A round dial on the deck of a robotic lawn mower sets the cutting height, and this folding grip lets fingers turn it with up to 1 N m, then lies flat again. The dial is 67 mm across behind its middle but only 58 mm in front, where the folded grip has its place; two slotted spring pins, 2 mm nominal, stick out on either side along one line through the dial's axis, to 33 mm from it, the larger rear half begins 3.2 mm behind that line, the dial's top is 3 mm above it, and the deck lies 4.8 mm below it at the axis and 6.6 mm below at the front edge. The grip has to swing up by 105 degrees and stay where it is put, in sun and rain, and 50,000 a year are wanted.

Folded, the grip should complete the dial's outline. It is half a ring, from 29.5 to 33.5 mm radius, which leaves 0.5 mm to the dial's front and ends flush with its rear half.

At 4.6 mm high it stays under the dial's top and leaves 2.5 to 4.3 mm over the deck, enough for a fingertip to lift it.

Each end is rounded about its pin and reaches 2.4 mm behind it, so it swings clear of the step at 3.2 mm. The eyes are 2.2 mm: the slotted pins spring open in them and brake the grip, without a separate detent.

With the grip raised, 1 N m puts 1 / 0.063 = 16 N on each eye, little for 4 mm of plastic. The ring itself would be too weak in ASA. Held 15 mm to either side of its middle, it is bent there by 16 N x 27.7 mm = 0.44 N m, which is 37 MPa on a section modulus of 12 mm3, and twisted by 16 N x 16.5 mm = 0.26 N m, about 19 MPa in shear. Together they equal about 50 MPa, and ASA yields at about 45. So the grip is of UV-stabilised PBT-GF30, which bears over 100 MPa and, coloured for outdoor use, also stands the sun. The ring is moulded in a two-part tool, hardened against the glass, that parts at mid-height, with a slide for each eye.

The part in CadQuery (millimetres):

```python
"""Dial bail, folded; moulded in UV-stabilised PBT-GF30.

z is the dial's axis and x runs to its rear. Heights count from the ground under the mower, so the line of the pins lies at z = 208.
"""

import cadquery as cq

DIAL_D = 67
BAIL_W = 4
BAIL_Z = 208
BAIL_PIN = 2

half = 2.3

ring = (
    cq.Workplane("XZ")
    .polyline([
        (DIAL_D / 2 - BAIL_W, BAIL_Z),
        (DIAL_D / 2 - BAIL_W + 0.2, BAIL_Z - half),
        (DIAL_D / 2 - 0.4, BAIL_Z - half),
        (DIAL_D / 2, BAIL_Z),
        (DIAL_D / 2 - 0.4, BAIL_Z + half),
        (DIAL_D / 2 - BAIL_W + 0.2, BAIL_Z + half),
    ])
    .close()
    .revolve(360, (0, 0), (0, 1))
    .edges(cq.selectors.RadiusNthSelector(-2))
    .fillet(0.8)
)

# side profile with rounded ends, which leaves the front half of the ring
side = (
    cq.Workplane("XZ")
    .moveTo((half + 0.1 - DIAL_D) / 2, BAIL_Z)
    .rect(DIAL_D + half + 0.1, 2 * (half + 0.05))
    .extrude(DIAL_D, both=True)
    .edges("|Y")
    .fillet(half - 0.2)
)

pin_holes = (
    cq.Workplane("XZ")
    .moveTo(0, BAIL_Z)
    .circle((BAIL_PIN + 0.2) / 2)
    .extrude(DIAL_D, both=True)
)

result = ring.intersect(side).cut(pin_holes)
```
